Patients and nurses see and touch this front half of a control unit's housing, which is wiped with disinfectant daily. All places are from a point on the face's upright centre line, 2 mm below the middle of its height. The screen's window is 117 x 88 mm, its centre 5 mm below that point. Six keys of 22 x 21 mm stand at x ±17 and ±48, y -66, and at x -17 and -48, y 56. A 30 mm stop key is at x 88, y -5, and a 24 x 12 mm start key at x 78, y -48. A printed film 0.5 mm thick covers the face, with openings for the screen and the keys; the screen's glass lies level with the film's underside. The circuit board lies 10 mm behind the face, on four M3 standoffs at x ±74 with y 30 and -27, which also hold the rear half, and on two M3 screws at x 0 with y 56 and -68. The rear half meets this one 22 mm behind the face on a 262 x 200 mm oval, from y -98 to 102 and widest at y -12, with a lip 2 mm high. Plan on 800 a year.

A curved oval shell with many openings and screw posts would take several sheet parts, so a mould is justified even at 800 a year. ABS is tough and takes a clean colour. But alcohol and some other disinfectants can crack it where it is under stress, as round the inserts, so moulded fronts with their inserts in must still be tried with the wards' disinfectants before the grade is settled.

Everything points the same way. Openings, posts and rim all draw along the face's axis, so the mould needs no slides. The side wall leans 3 degrees for release, and the outer edge is rounded to 8 mm.

The side wall is 2.4 mm and the face 3 mm, of which 2.5 mm remain under the film. The face is 0.5 mm deeper inside an 11 mm border, so the film lies flush and its outer edge can't be picked up while wiping. Round the screen its edge stands 0.5 mm above the glass and can still be picked up, so the film must be made clear there and run on over the glass, without that opening. Key openings are 0.3 mm larger all round.

Six posts, 7 mm high, reach from the inside to the board and have 4 mm holes for M3 inserts, because screws cut straight into plastic wear out with repairs. Half the rim's thickness is cut back 2.1 mm to take the rear half's lip.

The part in build123d (millimetres):

```python
"""Display front."""

import math
from functools import cache
from build123d import *

UP = (0, 0, 1)
DOWN = (0, 0, -1)
SIDES = (-1, 1)
LOW = (Align.CENTER, Align.CENTER, Align.MIN)


def polar(r, angle, about=(0, 0)):
    return about[0] + r * math.cos(math.radians(angle)), about[1] + r * math.sin(math.radians(angle))


DISPLAY_W, DISPLAY_TOP, DISPLAY_LOW, DISPLAY_SIDE_R, DISPLAY_WIDEST = 262, 102, -98, 78, -12
DISPLAY_SEAM = -22
DISPLAY_WALL = 2.4
FACE_T = 3
FOIL_INSET, FOIL_T, SCREEN, SCREEN_AT = 11, 0.5, (117, 88), (0, -5)  # a 5.7 inch screen
KEYS = [(x, -66, 180) for x in (-48, -17, 17, 48)] + [(x, 56, 0) for x in (-48, -17)]  # x, y, turn
KEY_W, KEY_H, STOP_KEY_D, STOP_KEY_AT, KEY_BOARD_Z = 22, 21, 30, (88, -5), -10
START_KEY, START_KEY_AT = (24, 12), (78, -48)
DISPLAY_POSTS = [(s * 74, y) for s in SIDES for y in (30, -27)]
KEY_ROW_SCREWS = [(0, -68), (0, 56)]  # they hold the board against the keys
DISPLAY_BOSSES = DISPLAY_POSTS + KEY_ROW_SCREWS


def display_oval(inset):
    """The housing's outline, four arcs, moved in by `inset`."""
    x, y, r = DISPLAY_W / 2 - DISPLAY_SIDE_R, DISPLAY_WIDEST, DISPLAY_SIDE_R - inset
    top, low = [90 - 2 * math.degrees(math.atan((rise - DISPLAY_SIDE_R) / x)) for rise in (DISPLAY_TOP - y, y - DISPLAY_LOW)]
    a, b = polar(r, top, (x, y)), polar(r, -low, (x, y))
    with BuildSketch() as oval:
        with BuildLine():
            ThreePointArc(b, (x + r, y), a)
            ThreePointArc(a, (0, DISPLAY_TOP - inset), (-a[0], a[1]))
            ThreePointArc((-a[0], a[1]), (-x - r, y), (-b[0], b[1]))
            ThreePointArc((-b[0], b[1]), (0, DISPLAY_LOW + inset), b)
        make_face()
    return oval.sketch


@cache
def display_body(inset, end, taper, radius):
    """A drafted, rounded solid from the seam to the height `end`."""
    with BuildPart() as body:
        extrude(Pos(0, 0, DISPLAY_SEAM) * display_oval(inset), amount=abs(end - DISPLAY_SEAM), dir=UP if end > DISPLAY_SEAM else DOWN)
        draft([f for f in body.faces() if f.geom_type != GeomType.PLANE], Plane((0, 0, DISPLAY_SEAM), z_dir=UP if end > DISPLAY_SEAM else DOWN), taper)
        fillet(body.edges().group_by(Axis.Z)[-1 if end > DISPLAY_SEAM else 0], radius)
    return body.part


def key_outline(grow, kind="menu"):
    with BuildSketch() as key:
        if kind == "stop":
            Circle(STOP_KEY_D / 2 + grow)
        elif kind == "start":
            SlotOverall(*(size + 2 * grow for size in START_KEY))
        else:
            r, low = KEY_W / 2 + grow, -KEY_H / 2 - grow
            with BuildLine():
                Polyline((-r, (KEY_H - KEY_W) / 2), (-r, low), (r, low), (r, (KEY_H - KEY_W) / 2))
                ThreePointArc((r, (KEY_H - KEY_W) / 2), (0, KEY_H / 2 + grow), (-r, (KEY_H - KEY_W) / 2))
            make_face()
            fillet(key.vertices().group_by(Axis.Y)[0], max(2 + grow, 1))
    return key.sketch


def face_openings():
    with BuildSketch() as openings:
        with Locations(SCREEN_AT):
            RectangleRounded(*SCREEN, 2)
        for x, y, turn in KEYS:
            add(Pos(x, y) * Rot(0, 0, turn) * key_outline(0.3))
        add(Pos(*STOP_KEY_AT) * key_outline(0.3, "stop"))
        add(Pos(*START_KEY_AT) * key_outline(0.3, "start"))
    return openings.sketch


def display_front_outside():
    with BuildPart() as outside:
        add(display_body(0, 0, 3, 8))
        extrude(display_oval(FOIL_INSET), amount=FOIL_T, dir=DOWN, mode=Mode.SUBTRACT)
    return outside.part


with BuildPart() as shell:
    add(display_front_outside())
    add(display_body(DISPLAY_WALL, -FACE_T, 3, 8 - DISPLAY_WALL), mode=Mode.SUBTRACT)
    extrude(Pos(0, 0, DISPLAY_SEAM) * display_oval(DISPLAY_WALL / 2), amount=2.1, dir=UP, mode=Mode.SUBTRACT)  # rebate for the back's lip
    extrude(face_openings(), amount=FACE_T, dir=DOWN, mode=Mode.SUBTRACT)
    with Locations([(x, y, KEY_BOARD_Z) for x, y in DISPLAY_BOSSES]):
        Cone(3.7, 3.85, -KEY_BOARD_Z - FACE_T, align=LOW)
        Cylinder(2, -KEY_BOARD_Z - FACE_T, align=LOW, mode=Mode.SUBTRACT)

result = shell.part
```
